We need the main buoyancy for a swimming pipe inspection vehicle: at least 125 N of net lift in fresh water, down to 300 m with proof at 45 bar. Ten a year.

It lies on a flat deck, 330 × 935 mm, with corners of R130 at the nose and R30 at the stern. Measure x from the centreline, y aft from the nose, z up from the deck. Keep below z 120.

- Camera head: its bracket is 114 wide, and two screws at y 44 need a key from above. Its plugs fill 130 wide, y 90 to 196, up to z 28.
- Vertical thruster: a 150 duct at y 349 continues upward. Its flange, 190 across, stands 11 high with its screws.
- A hand rail on top is held by M8 bolts that pass through at x 0, y 232 and 900.
- M6 screws come up from the deck at x ±118, y 252 and 805.

Lift at depth decides the material. Closed-cell PVC foam of 250 kg/m³ crushes at 70 bar, so 45 bar leaves a good margin. The block holds about 19 litres, which gives 19 × 0.75 = 14 kg, or 140 N. It is routed from foam block and gets a tough yellow coat.

The section is an arch 100 mm high, and the nose slopes back as a cone. A slot 116 mm wide, cut through to the top, leaves the head's screws open to a key. Behind it a pocket 30 mm high takes the plugs. The duct runs through at 150 mm with a 6 mm radius at its upper lip, and a recess of 192 × 12 mm underneath clears the thruster's flange and screw heads.

Foam can't hold a thread or a bolt's clamping force. The four M6 places are therefore 20 mm pockets, 30 mm deep, for bonded inserts. The rail's bolts get 20 mm holes right through, for sleeves that carry the clamping load.

CAD program (build123d, mm):

```python
"""Float. Closed-cell PVC buoyancy foam of 250 kg/m3, which crushes at 70 bar, under a tough yellow coat. The trim is worked out for this grade, in all foam pieces."""

import functools
import math
from build123d import *

UP = (0, 0, 1)
SIDES = (-1, 1)
BEAM, LENGTH, NOSE_R, STERN_R = 330, 935, 130, 30
FLOAT_H = 100
NOTCH_W = 114
NOTCH_Y = 130
CORNER_R = 12
LEAD_POCKET = (132, 90, 196, 30)  # width, from y, to y, height: room for the head's plugs under the float
DUCT_D = 150
DUCT_LIP_R = 6
ARCH = [(330, 9.5), (125, 34), (390, 11)]  # radius and angle of its arcs, from the crown outward
FLOAT_ROWS = [(0, 0, 0, NOSE_R), (12, 0, 0, NOSE_R), (105, 112, 20, 160)]  # height, nose and stern set back, nose radius
FLOAT_SCREWS = [(s * 118, y) for y in (252, 805) for s in SIDES]
INSERT_D = 20
INSERT_L = 30
HANDLE_BOLT_YS = (232, 900)
HEAVE_FLANGE = (190, 6)
HEAVE_Y = 349


def outline(corners, plane=Plane.XY):
    """A polygon; a corner with a third number is rounded to that radius."""
    with BuildSketch(plane) as sketch:
        with BuildLine():
            Polyline(*[c[:2] for c in corners], close=True)
        make_face()
        for x, y, r in (c for c in corners if len(c) > 2):
            fillet(sketch.vertices().sort_by_distance((x, y, 0))[0], r)
    return sketch.sketch


def mirrored(half):
    return [*half, *((-c[0], *c[1:]) for c in reversed(half))]


LOW = (Align.CENTER, Align.CENTER, Align.MIN)


def hull_plan(z=0, nose=0, stern=0, radius=NOSE_R):
    return outline(mirrored([(BEAM / 2, nose, radius), (BEAM / 2, LENGTH - stern, STERN_R)]), Plane.XY.offset(z))


def slot_plan(width, start, end, z=0):
    return outline(mirrored([(width / 2, start, CORNER_R), (width / 2, end, CORNER_R)]), Plane.XY.offset(z))


def half_arch():
    with BuildLine() as line:
        end, way = (0, FLOAT_H), (1, 0)
        for radius, angle in ARCH:
            arc = JernArc(end, way, radius, -angle)
            end, way = arc @ 1, arc % 1
    return line.wire()


@functools.cache
def float_body():
    """The arch, cut back by the conical nose."""
    arch = half_arch()
    foot = arch.vertices().sort_by(Axis.X)[-1]
    with BuildPart() as body:
        loft([hull_plan(*row) for row in FLOAT_ROWS], ruled=True)
        with BuildSketch(Plane.XZ):
            with BuildLine():
                add(arch)
                Polyline((foot.X, foot.Y), (foot.X, -5), (0, -5))
                mirror(about=Plane.YZ)
            make_face()
        extrude(amount=LENGTH + 10, both=True, mode=Mode.INTERSECT)
    return body.part


FLANGE_ROOM = (HEAVE_FLANGE[0] + 2, HEAVE_FLANGE[1] + 6)  # over the heave nozzle's flange and its screws

with BuildPart() as part:
    add(float_body())
    extrude(slot_plan(NOTCH_W + 2, -50, NOTCH_Y), FLOAT_H + 1, dir=UP, mode=Mode.SUBTRACT)
    extrude(slot_plan(*LEAD_POCKET[:3]), LEAD_POCKET[3], dir=UP, mode=Mode.SUBTRACT)
    with Locations((0, HEAVE_Y)):
        Hole(DUCT_D / 2, FLOAT_H + 1)
        Cylinder(FLANGE_ROOM[0] / 2, FLANGE_ROOM[1], align=LOW, mode=Mode.SUBTRACT)
    fillet([e for e in part.edges() if all((e @ t).Z > FLOAT_H / 2 and abs(math.hypot((e @ t).X, (e @ t).Y - HEAVE_Y) - DUCT_D / 2) < 0.01 for t in (0, 0.5, 1))], DUCT_LIP_R)
    with Locations(*[(0, y, FLOAT_H + 1) for y in HANDLE_BOLT_YS]):
        Hole(INSERT_D / 2)
    with Locations(*FLOAT_SCREWS):
        Cylinder(INSERT_D / 2, INSERT_L, align=LOW, mode=Mode.SUBTRACT)

result = part.part
```
